Please design the top plate of a maze robot, 400 a year. It ties eight pillars together, carries the controller and shares the blow when the robot hits a wall. Positions are in mm from the middle of the axle in plan, x right, y forward.

- Pillars, M3: (±26, ±56), (±64.5, ±22).
- Controller pillars, M3: (±38, ±12.25).
- Distance trimmers below, to be turned from above with a 3 mm screwdriver: (3.3, 38.5), (34.1, 24), (-32.1, 30.3), (33.9, -30.2), (-34.9, -23.7).
- Leads rise near (0, 0), (0, 17) and (-37, 0). The largest plug is 7.3 × 5.7 mm and goes through near the middle; those at the other two places are 5 × 3.3 mm.
- Tyres, x = 53 to 73 on each side, stand 0.7 mm higher than the plate's underside.
- Lenses below reach y = 62.4, and a 2.5 mm radius about (±52.5, 36.9). The plate must meet a flat wall first.

The robot turns within a 170 mm circle.

The plate is flat and full of openings, so I laser cut it from 3 mm acrylic. A new hole pattern then costs no tool.

Five windows, 19.5 mm square with 3.5 mm corners, lie over the trimmers. The trimmers are not mirrored left to right, and windows this large let the pattern be symmetrical. The tightest is the rear left one, where the trimmer's axis is 2.4 mm from the edge; a 3 mm screwdriver still passes.

A 26 × 17 mm opening in the middle takes most leads and the largest plug. A 10 × 6 mm window at y = 17 and a 9 × 11 mm opening at x = -36 take the other two. Each has a mirrored twin. There are also two 11 × 3 mm strap slots at the tail.

Side notches from x = 51.5 clear the tyres. The nose at y = 64 and the 44° front flanks stand ahead of the lenses. At least 4 mm of sheet remains between neighbouring openings.

The part in build123d (millimetres):

```python
"""Upper deck."""

import math
from build123d import *

M3_CLEAR = 3.2
DECK_T = 3
DECK_HALF_L = 64
NOSE_HALF_W, NOSE_R, FLANK_ANGLE = 29, 25, 44
TAIL_HALF_W, TAIL_R, TAIL_FLANK_R, TAIL_EAR_X = 25, 20, 250, 77
NOTCH_X, NOTCH_L, NOTCH_R, EAR_R = 51.5, 33.5, 0.5, 3
END_PILLAR_AT, SIDE_PILLAR_AT = (26, 56), (64.5, 22)
WINDOW, WINDOW_R = 19.5, 3.5
NOSE_WINDOW_Y, FRONT_WINDOW_AT, REAR_WINDOW_AT = 38.5, (31.5, 28), (34, -31)
STRAP_SLOT, STRAP_SLOT_AT = (11, 3), (17, -50)
WIRE_WINDOW, WIRE_WINDOW_Y, SMALL_R = (10, 6), 17, 1
SIDE_OPENING, SIDE_OPENING_X, OPENING_R = (9, 11), 36, 2
CENTRE_OPENING = (26, 17)
BOARD_HOLE_AT = (38, 12.25)


def pair(x, y):
    return [(-x, y), (x, y)]


def four(x, y):
    return pair(x, y) + pair(x, -y)


DECK_PILLARS = four(*END_PILLAR_AT) + four(*SIDE_PILLAR_AT)
BOARD_PILLARS = four(*BOARD_HOLE_AT)


def near(sketch, points):
    """The corners of a sketch that lie at these points."""
    return [sketch.vertices().sort_by_distance((x, y, 0))[0] for x, y in points]


def deck_outline():
    notch_y = NOTCH_L / 2
    ear_x = NOSE_HALF_W + (DECK_HALF_L - notch_y) / math.tan(math.radians(FLANK_ANGLE))
    with BuildSketch() as outline:
        with BuildLine():
            Polyline((0, DECK_HALF_L), (NOSE_HALF_W, DECK_HALF_L), (ear_x, notch_y), (NOTCH_X, notch_y), (NOTCH_X, -notch_y), (TAIL_EAR_X, -notch_y))
            RadiusArc((TAIL_EAR_X, -notch_y), (TAIL_HALF_W, -DECK_HALF_L), TAIL_FLANK_R)
            Polyline((TAIL_HALF_W, -DECK_HALF_L), (0, -DECK_HALF_L), (0, DECK_HALF_L))
        make_face()
        mirror(about=Plane.YZ)
        fillet(near(outline, pair(NOSE_HALF_W, DECK_HALF_L)), NOSE_R)
        fillet(near(outline, pair(TAIL_HALF_W, -DECK_HALF_L)), TAIL_R)
        fillet(near(outline, pair(ear_x, notch_y) + pair(TAIL_EAR_X, -notch_y)), EAR_R)
        fillet(near(outline, four(NOTCH_X, notch_y)), NOTCH_R)
    return outline.sketch


outline = deck_outline()
with BuildPart() as deck:
    extrude(outline, amount=DECK_T, dir=(0, 0, 1))
    with BuildSketch():
        with Locations(*DECK_PILLARS, *BOARD_PILLARS):
            Circle(M3_CLEAR / 2)
        # A window over each sensor's trimmer
        with Locations((0, NOSE_WINDOW_Y), *pair(*FRONT_WINDOW_AT), *pair(*REAR_WINDOW_AT)):
            RectangleRounded(WINDOW, WINDOW, WINDOW_R)
        with Locations(*pair(*STRAP_SLOT_AT)):
            RectangleRounded(*STRAP_SLOT, SMALL_R)
        # Ways for the wires
        with Locations((0, WIRE_WINDOW_Y), (0, -WIRE_WINDOW_Y)):
            RectangleRounded(*WIRE_WINDOW, SMALL_R)
        with Locations(*pair(SIDE_OPENING_X, 0)):
            RectangleRounded(*SIDE_OPENING, OPENING_R)
        RectangleRounded(*CENTRE_OPENING, OPENING_R)
    extrude(amount=DECK_T, mode=Mode.SUBTRACT)

result = deck.part
```
